A mounting is needed for a finned motor controller in the curved flank of an aircraft's body.

- The controller weighs 180 g. Its case is 86 x 42 mm, and its flange 114 x 54 x 2.5 mm with M4 screws on 102 x 36 mm.
- The flange goes on from inside. Its seat must be flat, 9.5 mm under the body's outside, so that the fins stand in the wind.
- The body's wall is 1.2 mm thick, with an 88 x 44 mm window in its right flank, centred at x 505, about z 319. x runs aft from the nose, and z up from the ground.
- The wall's sections are superellipses about z 280 (half width, crown, exponent): 142, 438, 2.5 at x 450, and 146, 440, 3.2 at x 640. A draft of 2° at the seam, z 280, brings the wall in by about 1 mm at the window.
- Load: 3 g, about 5 N, and repeated removal of the screws.
- The case sheds 16 W; rain reaches the window. The controller comes with a seal for its flange.
- Yearly need: 80.

One side of this piece is flat and the other follows a doubly curved wall. For 80 a year that points to printing in PA12, which needs no mould and stands rain and mild heat.

The outline matches the flange, 114 x 54 mm, so the whole flange is supported. The opening is 87 x 43 mm, which leaves 0.5 mm round the case. That gives borders of 13.5 mm at the ends and 5.5 mm along the sides, so the screws go in the ends.

Four 5 mm holes on 102 x 36 mm take heat-set M4 inserts, because threads cut in nylon would wear with repeated removal. Each hole has 5 mm of material toward the opening and 3.5 mm toward the end.

The outer side is cut to the wall's inside less 0.1 mm for glue. It is bonded all round, so no screw shows outside. The load of 5 N is small for that bond.

The model, in build123d:

```python
"""Starter frame. Bonded inside the deck, the body's upper half, round the controller's window. Its flat face, z = 0, takes the controller's flange.
The origin lies 9.5 under the body's outside at the window's centre, with x aft and z outward."""

import functools
import math
from build123d import *

UPPER, LOWER = 1, -1
GLUE = 0.2  # twice the glue line that is left under the wall
DRAFT = 2  # of formed shells at their seam
TRIM_R = 3.5  # radius of the opening's corners
POD_SEAM_Z = 280
POD_END_X = 1282
POD = (POD_SEAM_Z, (
    (0, 9, 271, 289, 2.0, 2.0),
    (5, 24, 256, 304, 2.0, 2.0),
    (18, 41, 239, 326, 2.1, 2.0),
    (44, 60, 225, 351, 2.3, 2.1),
    (150, 100, 205, 403, 2.8, 2.2),
    (300, 129, 195, 434, 3.3, 2.3),
    (450, 142, 195, 438, 3.7, 2.5),
    (640, 146, 198, 440, 4.0, 3.2),
    (850, 146, 203, 442, 4.0, 3.8),
    (1050, 138, 208, 421, 4.0, 3.7),
    (1180, 106, 221, 400, 3.6, 3.2),
    (POD_END_X, 61, 246, 384, 3.2, 3.0),
))
POD_WALL = 1.2
INSERT_D = 5
STARTER_AT, STARTER_CASE, STARTER_FLANGE, STARTER_SCREWS = (505, 14), (86, 42, 28), (114, 54, 2.5), (102, 36)  # the case's depth is from the deck's outside
STARTER_SEAT = 9.5
STARTER_ROOM = 0.5


def through(rows, x):
    """The row at x, on smooth curves that pass through the rows and never overshoot them; straight on past the ends."""
    k = min(max(sum(row[0] <= x for row in rows) - 1, 0), len(rows) - 2)
    step = rows[k + 1][0] - rows[k][0]
    t = (x - rows[k][0]) / step
    out = []
    for i in range(1, len(rows[0])):
        before, here, after = ((rows[j + 1][i] - rows[j][i]) / (rows[j + 1][0] - rows[j][0]) for j in (max(k - 1, 0), k, min(k + 1, len(rows) - 2)))
        p, q = (2 * here * other / (here + other) if here * other > 0 else 0 for other in (before, after))
        a, b = rows[k][i], rows[k + 1][i]
        curve = (1 + 2 * t) * (1 - t) ** 2 * a + t * (1 - t) ** 2 * step * p + t * t * (3 - 2 * t) * b + t * t * (t - 1) * step * q
        out.append(curve if 0 <= t <= 1 else a + (b - a) * t)
    return out


def skin_point(body, x, turn, side, inset=0.0, plate=0.0):
    """A point of a pod or arm: turn runs from 0 at the right seam to 180 at the left, over the upper or the lower side. plate: for the square edge of a frame so thick."""
    seam_z, rows = body

    def point(x, turn):
        half, bottom, top, n_below, n_above = through(rows, x)
        high, n = (top - seam_z, n_above) if side > 0 else (bottom - seam_z, n_below)
        c, s = math.cos(math.radians(turn)), math.sin(math.radians(turn))
        r = (abs(c) ** n + abs(s) ** n) ** (-1 / n)
        lean = math.tan(math.radians(DRAFT)) * abs(high) * r * s * (1 - r * s)
        return (half - lean) * r * c, seam_z + high * r * s

    (y, z), (y0, z0), (y1, z1), (y2, z2) = point(x, turn), point(x, turn - 0.1), point(x, turn + 0.1), point(x + 0.1, turn)
    run = math.hypot(y1 - y0, z1 - z0)
    ny, nz = side * (z1 - z0) / run, side * (y0 - y1) / run
    taper = abs((y2 - y) * ny + (z2 - z) * nz) / 0.1
    depth = inset * math.hypot(1, taper) + taper * plate / 2
    return Vector(x, y - ny * depth, seam_z if turn in (0, 180) else z - nz * depth)


def half_girth(body, x, side, inset, rim=0.0, plate=0.0):
    """The curve over one half at x, from rim off the seam on the right to the same on the left."""
    points = [skin_point(body, x, turn, side, inset, plate) for turn in range(0, 181, 10)]
    for end in (0, -1):
        points[end] += Vector(0, 0, side * rim)
    return Edge.make_spline(points, parameters=list(range(len(points))))


def girth(body, x, inset=0.0, plate=0.0):
    """The whole section at x."""
    return Face(Wire([half_girth(body, x, side, inset, 0, plate) for side in (UPPER, LOWER)]))


def deck_seat(x, turn, side=UPPER):
    """A frame on the outside of the deck, or of the hull: x aft, z outward."""
    along = skin_point(POD, x + 1, turn, side) - skin_point(POD, x - 1, turn, side)
    across = skin_point(POD, x, turn - 1, side) - skin_point(POD, x, turn + 1, side)
    return Plane(skin_point(POD, x, turn, side), along, along.cross(across) * side).location


def loft_stations(x0, x1, step):
    """Where a long loft has its sections: closer together toward its ends, which keeps them fair."""
    count = max(round((x1 - x0) / step), 4)
    return [x0 + (x1 - x0) * (1 - math.cos(math.pi * k / count)) / 2 for k in range(count + 1)]


@functools.cache
def envelope(body, x0, x1, inset, step=30):
    """A length of a pod or arm as a solid."""
    with BuildPart() as solid:
        loft([girth(body, x, inset) for x in loft_stations(x0, x1, step)])
    return solid.part


def corners_of(width, height):
    return [(x * width / 2, y * height / 2) for x in (-1, 1) for y in (-1, 1)]


STARTER_SEAT_AT = deck_seat(*STARTER_AT)


def holes(diameter, places):
    with BuildSketch() as circles:
        with Locations(*places):
            Circle(diameter / 2)
    return circles.sketch


(length, width, _), seat = STARTER_FLANGE, STARTER_SEAT_AT * Pos(0, 0, -STARTER_SEAT)
with BuildPart() as frame:
    with BuildSketch():
        RectangleRounded(length, width, 5)
        RectangleRounded(STARTER_CASE[0] + 2 * STARTER_ROOM, STARTER_CASE[1] + 2 * STARTER_ROOM, TRIM_R, mode=Mode.SUBTRACT)
        add(holes(INSERT_D, corners_of(*STARTER_SCREWS)), mode=Mode.SUBTRACT)
    extrude(amount=STARTER_SEAT)
    add(seat.inverse() * envelope(POD, STARTER_AT[0] - length, STARTER_AT[0] + length, POD_WALL + GLUE / 2), mode=Mode.INTERSECT)

result = frame.part
```
